The wheel asked for here does two jobs on the shaft that tilts a robot's wrist: it takes the motor's torque, and it passes the shaft's thrust to two roller thrust bearings.

Zero is the shaft's shoulder, where the diameter drops from 15 to 10 mm. The 10 mm part ends at 14.5 and has a 3 x 3 x 8 key at 3 to 11; a nut and washer behind it clamp whatever is on it. One thrust bearing's shaft washer, 28 x 15, ends at 0. The other's, the same size and 2.75 thick, starts at 12 and has to be centred.

The motor's pinion has 13 teeth, module 0.8, 20°, profile shift +0.3, 22 mm away, at 1 to 11. Loads at peak are 6 N m and 4.3 kN of thrust either way. The wheel runs in a 36 mm bore. Make it for 400 robots a year.

The wheel fills the 12 mm between the thrust washers, so thrust passes straight through it. Its front face bears on the first washer. At the back, a 28 mm shoulder 2 mm thick meets the second one: 4,300 N on the 396 mm² inside its chamfer is 11 MPa. A 15 mm hub, 3 long, centres that washer and ends at 15, half a millimetre past the shaft's 10 mm part, so the nut clamps the wheel.

22 mm of centres give 42 teeth. A shift of -0.3 balances the pinion's, and the tip diameter of 34.7 fits the 36 bore. The teeth are 10 wide.

The hub has only about 1 mm over the keyway, but the key ends at 11, under teeth and shoulder. It sees 6,000 / 5 / (5 x 1.2) = 200 MPa, so it has to be a hardened one.

16MnCr5 is turned, hobbed, broached and carburised. Flanks, bore and hub are ground to run true together, and the two faces that meet the thrust washers are ground square to the bore, as roller thrust bearings bear no tilt.

The part in build123d (millimetres):

```python
"""J5 wheel."""

import math
from typing import NamedTuple
from build123d import *

Z = Vector(0, 0, 1)


def polar(radius, angle, centre=(0, 0)):
    return centre[0] + radius * math.cos(math.radians(angle)), centre[1] + radius * math.sin(math.radians(angle))


def oblong(u0, u1, v0, v1, radius=0):
    """Corners (u, v, radius) of a rectangle."""
    return [(u0, v0, radius), (u1, v0, radius), (u1, v1, radius), (u0, v1, radius)]


class Ring(NamedTuple):
    bore: float
    outside: float
    width: float


class Teeth(NamedTuple):
    module: float
    count: int
    start: float
    end: float
    shift: float = 0


KEY = {10: (3, 1.8, 1.4), 11: (4, 2.5, 1.8), 12: (4, 2.5, 1.8), 19: (6, 3.5, 2.8), 22: (6, 3.5, 2.8), 55: (6, 3.5, 2.8)}  # DIN 6885: width, depth in shaft and in hub; the hollow 55 takes a light key
LEAD_IN = 0.5
BACKLASH = 0.04
COARSE_BACKLASH = 0.12  # for modules of 2 and more; this wheel takes the finer one
SHIM = 0.5  # DIN 988 rings, picked and ground to size at assembly
CENTRE_GEAR = Teeth(2, 88, 8, 26)
J5_WHEEL = Teeth(0.8, 42, 0, 10, -0.3)
BLOCK_Z = (120, 150)
THRUST = Ring(15, 28, 9)
THRUST_RECESS = 2.5
THRUST_Z = (122, BLOCK_Z[1] + THRUST_RECESS - SHIM)
WHEEL_Z = (THRUST_Z[0] + THRUST.width, THRUST_Z[1] - THRUST.width)
WHEEL_KEY, DRIVE_SHAFT_END = (10, WHEEL_Z[0] + 3, WHEEL_Z[0] + 11), WHEEL_Z[0] + 14.5
NUT_WASHER_Z = DRIVE_SHAFT_END + 0.5


def outline(corners):
    """A sketch through corners (u, v) or (u, v, radius)."""
    points = [c[:2] for c in corners]
    clockwise = sum(a[0] * b[1] - a[1] * b[0] for a, b in zip(points, points[1:] + points[:1])) < 0
    with BuildSketch() as sketch:
        Polygon(*(points[::-1] if clockwise else points), align=None)
        for u, v, *radius in corners:
            if any(radius):
                fillet(sketch.vertices().sort_by_distance((u, v, 0))[0], radius[0])
    return sketch.sketch


def spun(corners, plane=Plane.XY, mode=Mode.ADD):
    """A revolve of corners (r, z) about the plane's z."""
    revolve(plane * (Plane.XZ * outline(corners)), Axis(plane.origin, plane.z_dir), mode=mode)


def contour(steps, inside=False):
    """The (r, z) line along steps (d, from, to), with a lead-in on every edge that stands out."""
    line, way = [], 1 if inside else -1
    for k, (d, start, end) in enumerate(steps):
        broken = [not 0 <= n < len(steps) or way * (steps[n][0] - d) > 4 * LEAD_IN for n in (k - 1, k + 1)]
        line += [(d / 2 + way * LEAD_IN, start), (d / 2, start + LEAD_IN)] if broken[0] else [(d / 2, start)]
        line += [(d / 2, end - LEAD_IN), (d / 2 + way * LEAD_IN, end)] if broken[1] else [(d / 2, end)]
    return line


def turned(outside, bore=(), plane=Plane.XY):
    """A stepped round; a bore that starts above its foot is blind."""
    foot, top = outside[0][1], outside[-1][2]
    inner = contour(bore, True) if bore else [(0, foot), (0, top)]
    if bore and bore[0][1] > foot:
        inner = [(0, foot), (0, bore[0][1]), (bore[0][0] / 2, bore[0][1])] + inner[2:]
    spun(contour(outside) + inner[::-1], plane)


def slab(plane, corners, start, end, mode=Mode.ADD):
    extrude(plane.offset(start) * outline(corners), end - start, mode=mode)


def tip_d(teeth):
    return teeth.module * (teeth.count + 2 + 2 * teeth.shift)


def backlash(module):
    return COARSE_BACKLASH if module >= CENTRE_GEAR.module else BACKLASH


def tooth_gap(module, count, shift=0):
    """(radius, half angle) at three points up a gap's flank: a 20 degree involute with half of the pair's backlash."""
    pitch_r = module * count / 2
    base_r = pitch_r * math.cos(math.radians(20))
    involute = lambda r: math.tan(math.acos(base_r / r)) - math.acos(base_r / r)
    half = (math.pi * module - 4 * shift * module * math.tan(math.radians(20)) + backlash(module)) / 4 / pitch_r - involute(pitch_r)
    middle = pitch_r + shift * module
    return [(r, math.degrees(half + involute(r))) for r in (max(base_r, middle - 1.25 * module), middle, middle + 1.25 * module)]


def gap_face(teeth):
    """The gap between two spur teeth, on +x."""
    flank, root_r = tooth_gap(teeth.module, teeth.count, teeth.shift), teeth.module * (teeth.count / 2 + teeth.shift - 1.25)
    left, right = ([polar(r, way * angle) for r, angle in flank] for way in (1, -1))
    floor = [polar(root_r, way * flank[0][1]) for way in (1, -1)] if root_r < flank[0][0] - 0.01 else []
    with BuildSketch(mode=Mode.PRIVATE) as gap:
        with BuildLine():
            ThreePointArc(*left)
            ThreePointArc(*right)
            Line(left[2], right[2])
            Polyline(left[0], *floor, right[0])
        make_face()
    return gap.sketch.face()


def gap_faces(teeth, z):
    gap = Pos(0, 0, z) * gap_face(teeth)
    return [gap.rotate(Axis.Z, (k + 0.5) * 360 / teeth.count) for k in range(teeth.count)]


def toothed(teeth):
    """Cuts spur teeth; one stands on +x."""
    extrude(gap_faces(teeth, teeth.start), teeth.end - teeth.start, dir=Z, mode=Mode.SUBTRACT)


def keyway(d, start, end):
    """A hub's keyway, on +x."""
    width, _, depth = KEY[d]
    slab(Plane.XY, oblong(0, d / 2 + depth, -width / 2, width / 2), start, end, Mode.SUBTRACT)


def wheel_shape(teeth):
    """A wrist drive's wheel fills the room between the thrust bearings, and its hub carries the rear one."""
    width, length = WHEEL_Z[1] - WHEEL_Z[0], NUT_WASHER_Z - WHEEL_Z[0]
    shoulder = [(THRUST.outside, teeth.end, width)] if teeth.end < width else []
    return [(tip_d(teeth), 0, teeth.end), *shoulder, (THRUST.bore, width, length)], [(WHEEL_KEY[0], 0, length)]


teeth = J5_WHEEL
shape = wheel_shape(J5_WHEEL)

with BuildPart() as gear:
    turned(*shape)
    toothed(teeth)
    keyway(*shape[1][0])

result = gear.part
```
